Job: the upper plate of a folding propeller's centre. It holds the top ends of two blade pivots and shares the blades' pull with the hub below.

Datum is the rotor's axis at this plate's underside, z up. At y = ±24 an 8 mm steel sleeve rises to z = 2, and an M4 button screw, head 7.6 mm across, comes down through each. Round each sleeve a 16 mm disc spring presses up against the plate with 130 N. At x = ±7 are the heads of the two M3 screws that hold the hub to the motor. They are 5.5 mm across, reach z = 0.35 and must stay reachable from above with the propeller assembled.

Blade pull at 6,000 rpm puts about 0.93 kN outward on each sleeve's end here. Both sleeves have to enter at once. It spins in rain and chemical spray; 1,200 a year are needed.

The plate is a tie between two pivots, so it can be flat. It is laser-cut from 4 mm aluminium 6061. The two seats are then bored on a mill, because they must match the sleeves more closely than a laser cuts: H8, within 0.02 mm in position.

Each seat is 8 mm across and 2 mm deep, which gives 930 / (8 × 2) = 58 MPa on the metal. The 2 mm left above it has a 4.5 mm hole and takes the M4 screw's head. Across a pivot about 55 mm² remains, so the tension is 17 MPa.

Two 6.5 mm holes in the middle clear the M3 heads and let a key through, so the whole propeller comes off the motor without being taken apart. The ends are 20 mm wide, but at that width these holes would break through the edge (7 + 3.25 is more than 10). The middle is therefore 28 mm wide.

CAD program (CadQuery, mm):

```python
"""Propeller cap. Sits on the two sleeves; the screws to the motor go through its middle."""

import cadquery as cq

CLEAR = {3: 3.4, 4: 4.5}
BLADE_PIVOT = 24
PROP_HUB_W = 20
PROP_CAP_T = 4
PROP_SCREW = 7
PROP_HEAD_HOLE = 6.5
STOP_L = 28
ROOT_R = 14
BLADE_PIN = 8
BLADE_PIN_SEAT = 2
STOP_W = 2 * (BLADE_PIVOT - ROOT_R - 0.6)


def prop_bar(thickness, hole):
    stop = (
        cq.Workplane("XY")
        .box(STOP_L, STOP_W, thickness, centered=(True, True, False))
        .edges("|Z")
        .fillet(2)
    )
    return (
        cq.Workplane("XY")
        .slot2D(2 * BLADE_PIVOT + PROP_HUB_W, PROP_HUB_W, 90)
        .extrude(thickness)
        .union(stop)
        .edges("|Z")
        .filter(lambda e: abs(abs(e.Center().x) - PROP_HUB_W / 2) < 0.01 and abs(e.Center().y) < BLADE_PIVOT - 1)
        .fillet(1.6)
        .faces(">Z")
        .workplane(origin=(0, 0, 0))
        .pushPoints([(-PROP_SCREW, 0), (PROP_SCREW, 0)])
        .hole(hole)
    )


bar = prop_bar(PROP_CAP_T, PROP_HEAD_HOLE)
cap = (
    bar.faces("<Z")
    .workplane(origin=(0, 0, 0))
    .pushPoints([(0, -BLADE_PIVOT), (0, BLADE_PIVOT)])
    .cboreHole(CLEAR[4], BLADE_PIN, BLADE_PIN_SEAT)
)

result = cap
```
